Close the right-hand side of the screw feeder's case. Lengths are from the case's front, heights from its bottom.

The case's shell is a 1.5 mm steel strip that forms front, top and back. Outside, it is 380 mm long and 232 mm high, with a 65 mm radius at the top front and 3 mm at the top rear. Its front ends 63 mm above the bottom. Below that, hose and cables leave forward and down, so the corner from there to 78 mm along the bottom must stay open.

Inside is an 8 mm floor plate, from 80 to 376 mm, whose edge has M3 threads at mid-thickness.

The robot's column stands beside the case from 298 mm to the rear, only 3 mm away, and the feeder shakes on rubber mounts.

This side never needs to open. Hands touch its edges. 200 a year.

Since this side stays shut, it can be welded to the shell and stiffen it: a strip bent round three edges is limp until one side closes it. I take the shell's own material, 1.5 mm DC01, laser-cut flat, then brushed and painted together with the shell.

The outline follows the shell's outer face, radii of 65 and 3 mm included, so the sheet covers the shell's edge and the corner seam can be ground flush. At the lower front it is cut straight from 63 mm up to 78 mm back, which leaves the way for hose and cables open.

Three 3.4 mm holes, 4 mm above the bottom edge, hold it to the floor at 100, 195 and 285 mm. The last stands so far forward because of the column: a button head is 1.65 mm high, too much for a 3 mm gap that shakes.

The part in build123d (millimetres):

```python
"""Feeder right side."""

from typing import NamedTuple
from build123d import *

RIGHT, LEFT, BACK, FRONT, UP, DOWN = (1, 0, 0), (-1, 0, 0), (0, 1, 0), (0, -1, 0), (0, 0, 1), (0, 0, -1)
SIDES = (-1, 1)
HERE = Location()
CUT = Mode.SUBTRACT
CLEARANCE = {3: 3.4, 4: 4.5, 5: 5.5, 6: 6.6, 8: 9}
COUNTERBORE = {3: 6, 4: 8, 5: 9.5, 6: 11, 8: 14}


class Screws(NamedTuple):
    """Like screws: their standard size, the thickness they clamp, the way their heads point and where the heads bear."""

    size: str
    grip: float
    out: tuple
    points: list

    @property
    def d(self):
        return int(self.size.split("M")[1].split("x")[0])

    @property
    def length(self):
        return int(self.size.split("x")[1])

    def seats(self, frame=HERE):
        return [frame * Location(Plane(p, z_dir=self.out)) for p in self.points]

    def nut_seats(self, frame=HERE, sheet=0):
        return [seat * Pos(0, 0, -self.grip - sheet) * Rot(180, 0, 0) for seat in self.seats(frame)]


def grid(xs, ys, zs):
    return [(x, y, z) for x in xs for y in ys for z in zs]


def both(value, middle=0):
    return (middle - value, middle + value)


def frame_at(origin, x_dir, z_dir):
    return Location(Plane(origin, x_dir=x_dir, z_dir=z_dir))


PANEL_T = 1.5
CASE_HALF, CASE_L, CASE_H, CASE_R, CASE_CHIN = 80, 380, 232, 65, (78, 63)
CASE_IN = CASE_HALF - PANEL_T
PANE_Y = (40, 152)
PANE_Z = (79, 174)
PANE_H = 72
PLATE_T = 8
LUG_REACH = 7
LUGS = [frame_at((-CASE_IN, y, z), way, LEFT) for y, z, way in ((PANEL_T, 95, BACK), (PANEL_T, 147, BACK), (128, CASE_H - PANEL_T, DOWN), (CASE_L - PANEL_T, 124, FRONT))]
LUG_SCREW = Screws("ISO7380 M3x5", PANEL_T, UP, [(LUG_REACH, 0, PANEL_T)])
CASE_SCREWS = {s: Screws("ISO7380 M3x8", PANEL_T, (s, 0, 0), grid([s * CASE_HALF], ys, [PLATE_T / 2])) for s, ys in zip(SIDES, ((100, 230, 360), (100, 195, 285)))}


def rounds(d, places, span, mode=Mode.ADD):
    """A cylinder on the z axis of each place, between the two heights of span."""
    with Locations([place * Pos(0, 0, sum(span) / 2) for place in places]):
        Cylinder(d / 2, abs(span[1] - span[0]), mode=mode)


def outline(points):
    """A sketch through corners (a, b), or (a, b, radius) where they are rounded."""
    with BuildSketch() as sketch:
        with BuildLine():
            Polyline([p[:2] for p in points], close=True)
        make_face()
        for a, b, radius in (p for p in points if len(p) > 2 and p[2]):
            fillet(sketch.vertices().sort_by_distance((a, b, 0))[0], radius)
    return sketch.sketch


def oblong(a, b, r=0):
    return [(a[0], b[0], r), (a[1], b[0], r), (a[1], b[1], r), (a[0], b[1], r)]


def prism(axis, span, points, mode=Mode.ADD):
    """An outline in (y, z), (x, z) or (x, y), extruded along X, Y or Z over span."""
    plane, way = {"X": (Plane.YZ, RIGHT), "Y": (Plane.XZ, BACK), "Z": (Plane.XY, UP)}[axis]
    extrude(Pos(Vector(way) * min(span)) * (plane * outline(points)), abs(span[1] - span[0]), dir=way, mode=mode)


def seats_of(screws, frames, within):
    return [seat for frame in frames or [within] for seat in screws.seats(within.inverse() * frame)]


def clear(screws, *frames, sink=0, within=HERE):
    """Clearance holes for screws that stand in frames, in a part that stands within its own; sink counterbores them."""
    seats = seats_of(screws, frames, within)
    rounds(CLEARANCE[screws.d], seats, (-screws.grip, 0), CUT)
    if sink:
        rounds(COUNTERBORE[screws.d], seats, (0, sink), CUT)
    if screws.size.startswith("ISO10642"):
        depth = 0.62 * screws.d
        with Locations([seat * Pos(0, 0, -depth / 2) for seat in seats]):
            Cone(screws.d / 2, screws.d / 2 + depth, depth, mode=CUT)


s = 1

span = (s * CASE_IN, s * CASE_HALF)
with BuildPart() as part:
    prism("X", span, [(CASE_CHIN[0], 0), (CASE_L, 0), (CASE_L, CASE_H, 2 * PANEL_T), (0, CASE_H, CASE_R), (0, CASE_CHIN[1])])
    clear(CASE_SCREWS[s])
    if s < 0:  # only the case's left side, which comes off to clear a jam; skipped here
        clear(LUG_SCREW, *LUGS)
        for z in PANE_Z:
            prism("X", span, oblong(PANE_Y, both(PANE_H / 2, z), 3), CUT)

result = part.part
```
